- First gear of a toy's drive, on the motor shaft. It turns a crown gear at right angles, 3.2 times slower.
- Datum: the motor's front face, along its shaft.
- Shaft: plain round steel, 1.99 to 2.00 mm, ending 9.4 mm out. A boss round it stands 1.7 mm high.
- Crown gear: 32 teeth, module 0.5, 20° pressure angle. Its teeth lie 10.0 to 11.2 mm out; their root is 3.3 mm to one side of the shaft axis.
- Another gear turns 3.9 mm from the axis on the opposite side. Other parts begin 15.6 mm out.
- Motor: 11,000 rpm, and 2.5 mN·m at stall.
- Greased, closed gearbox. The drive should be quiet.
- 20,000 a year.

The shaft stops 0.6 mm short of the crown's teeth, so the pinion has to carry its teeth beyond the shaft's end.

- **Form:** 10 teeth, 8 mm long, from 4 to 12 mm out. The bore is blind and 5.4 mm deep. Its floor meets the shaft's end and sets the position, and the teeth that mesh are on solid plastic.
- **Teeth:** shifted out by 0.3 module, which thickens their roots. The tips reach 3.15 mm and clear the crown's root by 0.15 mm.
- **Grip:** a press fit alone. The bore is 1.94 ± 0.035 mm, so it is 0.015 to 0.095 mm tight. At the loosest, about 10 MPa × 0.2 × π × 2 × 5.1 mm² × 1 mm gives 64 N·mm, against 2.5 at stall. The tightest fit strains the bore nearly 5%, which needs a cracking test.
- **Material:** moulded acetal, for quiet running and low wear. It is fed on the closed end, which touches nothing.

The part in OpenSCAD (millimetres):

```openscad
// Motor pinion. Pressed on until the floor of its bore meets the shaft's end.
// z = 0 is its open end, 4 mm out from the motor's front face (CASE_FRONT), and z points away from the motor.

$fn = 96;
eps = 0.01;

LEAD_IN = 0.3;
PRESSURE_ANGLE = 20;
BOX_M = 0.5;
PINION_TEETH = 10;
BOX_SHIFT = 0.3;
BOX_BACKLASH = 0.05;
PINION_Y = -27;
PINION_L = 8;
PINION_BORE = 1.94;
CASE_FRONT = -31;
MOTOR_SHAFT_OUT = 9.4;

function toward(length, angle) = length * [cos(angle), sin(angle)];

function involute(angle) = tan(angle) - angle * PI / 180;

// The centre of the circle through three points.
function arc_centre(a, b, c) =
    let (u = b - a, v = c - a, d = 2 * (u.x * v.y - u.y * v.x))
    a + [v.y * (u * u) - u.y * (v * v), u.x * (v * v) - v.x * (u * u)] / d;

// Points of the arc from p[0] through p[1] to p[2], less than half a turn.
function arc(p, steps = 12) =
    let (
        centre = arc_centre(p[0], p[1], p[2]),
        from = p[0] - centre,
        to = p[2] - centre,
        start = atan2(from.y, from.x),
        sweep = (atan2(to.y, to.x) - start + 540) % 360 - 180
    )
    [for (i = [0 : steps]) centre + toward(norm(from), start + sweep * i / steps)];

// The room of a hole from z = 0 up, with a lead-in.
module seat(d, depth) {
    rotate_extrude()
        polygon([
            [0, -eps], [d / 2 + LEAD_IN + eps, -eps],
            [d / 2, LEAD_IN], [d / 2, depth], [0, depth]
        ]);
}

function root_radius(module_size, count, shift, dedendum = 1.25) =
    module_size * (count / 2 + shift - dedendum);

// An involute tooth's outline on +x.
module tooth(module_size, count, shift, backlash, addendum = 1, dedendum = 1.25) {
    pitch_r = module_size * count / 2;
    base_r = pitch_r * cos(PRESSURE_ANGLE);
    root_r = root_radius(module_size, count, shift, dedendum);
    tip_r = pitch_r + module_size * (shift + addendum);
    thickness = module_size * (PI / 2 + 2 * shift * tan(PRESSURE_ANGLE)) - backlash;
    start_r = max(base_r, root_r);
    radii = [start_r, 0.6 * start_r + 0.4 * tip_r, tip_r];
    halves = [for (r = radii)
        (thickness / (2 * pitch_r) + involute(PRESSURE_ANGLE) - involute(acos(base_r / r))) * 180 / PI];

    polygon(concat(
        [toward(root_r - 0.2, -halves[0])],
        arc([for (i = [0 : 2]) toward(radii[i], -halves[i])]),
        arc([for (i = [2 : -1 : 0]) toward(radii[i], halves[i])]),
        [toward(root_r - 0.2, halves[0])]
    ));
}

module teeth(count) {
    circle(root_radius(BOX_M, count, BOX_SHIFT));
    for (i = [0 : count - 1])
        rotate(i * 360 / count)
            tooth(BOX_M, count, BOX_SHIFT, BOX_BACKLASH);
}

depth = CASE_FRONT + MOTOR_SHAFT_OUT - PINION_Y;

difference() {
    linear_extrude(PINION_L) teeth(PINION_TEETH);
    seat(PINION_BORE, depth);
}
```
